At each corner of a gantry, an upright aluminium rail 30 mm wide and 60 mm high must be held against a vertical steel plate without drilling the rail. Measured from the rail's top edge and the frame's centre line, the plate has M6 threads at 15 mm up on the centre and at 76 mm down, 30 mm to either side; a 30 mm wide leg, its face flush with the plate, starts 74 mm down on the centre, and a passing carriage comes within 53 mm of the centre line. The rail has no other support here and brings up to 250 N downward, with knocks along its length, outdoors in the wet; 800 a year. Against the knocks, an M6 set screw in the plate, 30 mm down and 31 mm to one side, bears on the rail's back.

A folded hat section wraps the rail and carries it on its lower web. I cut it from 2.28 mm DC01, fold it and powder coat it.

Its feet stand 0.4 mm off the plate when the outer wall touches the rail, so the three screws squeeze the rail before the feet seat. The pocket is 60.4 mm high, which lets the clamp slip over the profile.

The width of 92 mm keeps 7 mm from the carriage. A 36 mm notch splits the lower foot, so it bears on the plate and not on the leg. Less the two screw holes, the notch leaves 42 mm of foot: 250 N × 15 mm on 42 × 2.28²/6 mm³ gives 103 MPa, even without help from the outer wall. The 7 mm holes allow for folding error.

The part in build123d (millimetres):

```python
"""Rail clamp."""

from math import copysign
from build123d import *

GAUGE_13 = 2.28
CELL = 30
CORNER_W = 92
CORNER_UP = 25
CORNER_KNEE = 86
CLAMP_HOLES = [(0, 15), (-30, -76), (30, -76)]
CLAMP_GAP = 0.4  # under both feet of the clamp, so that its screws squeeze the rail


def outline(points):
    """A polygon; a third number rounds that corner."""
    with BuildSketch(mode=Mode.PRIVATE) as sketch:
        area = sum(a[0] * b[1] - a[1] * b[0] for a, b in zip(points, [*points[1:], points[0]]))
        Polygon(*[p[:2] for p in points[::1 if area > 0 else -1]], align=None)
        for x, y, radius in (p for p in points if len(p) == 3):
            fillet(sketch.vertices().sort_by_distance((x, y, 0))[0], radius)
    return sketch.sketch


def shifted(a, b, c, by):
    """The corner b of the path a, b, c, moved to the left."""
    u, v = ((Vector(*q[:2]) - Vector(*p[:2])).normalized() for p, q in ((a, b) if a else (b, c), (b, c) if c else (a, b)))
    step = Vector(-u.Y - v.Y, u.X + v.X) * (by / (1 + u.dot(v)))
    return (b[0] + step.X, b[1] + step.Y, *[radius - copysign(by, u.cross(v).Z) for radius in b[2:]])


def beside(path, by):
    """An open path, moved to its left."""
    return [shifted(a, b, c, by) for a, b, c in zip([None, *path], path, [*path[1:], None])]


def folded(path, thickness, radius=None):
    """The section of a folded sheet that lies to the left of the path; the inside radius is one thickness unless given."""
    face = [path[0]]
    for a, b, c in zip(path, path[1:], path[2:]):
        turns_left = (b[0] - a[0]) * (c[1] - b[1]) > (b[1] - a[1]) * (c[0] - b[0])
        face.append((*b, (radius or thickness) + thickness * turns_left))
    face.append(path[-1])
    return outline(face + beside(face, thickness)[::-1])


top, under, notch = 0.4, -2 * CELL, CELL / 2 + 3
with BuildPart() as clamp:
    with BuildSketch(Plane.YZ):
        add(folded([(-CORNER_KNEE, CLAMP_GAP), (under, CLAMP_GAP), (under, CELL), (top, CELL), (top, CLAMP_GAP), (CORNER_UP, CLAMP_GAP)], GAUGE_13))
    extrude(amount=CORNER_W / 2, both=True)
    with Locations((0, -CORNER_KNEE)):
        Box(2 * notch, 2 * CELL, 16, mode=Mode.SUBTRACT)
    ends = clamp.edges().filter_by(Axis.Z).group_by(Axis.Y)
    fillet(ends[0] + ends[-1], 8)
    with Locations(*CLAMP_HOLES):
        Hole(7 / 2)

result = clamp.part
```
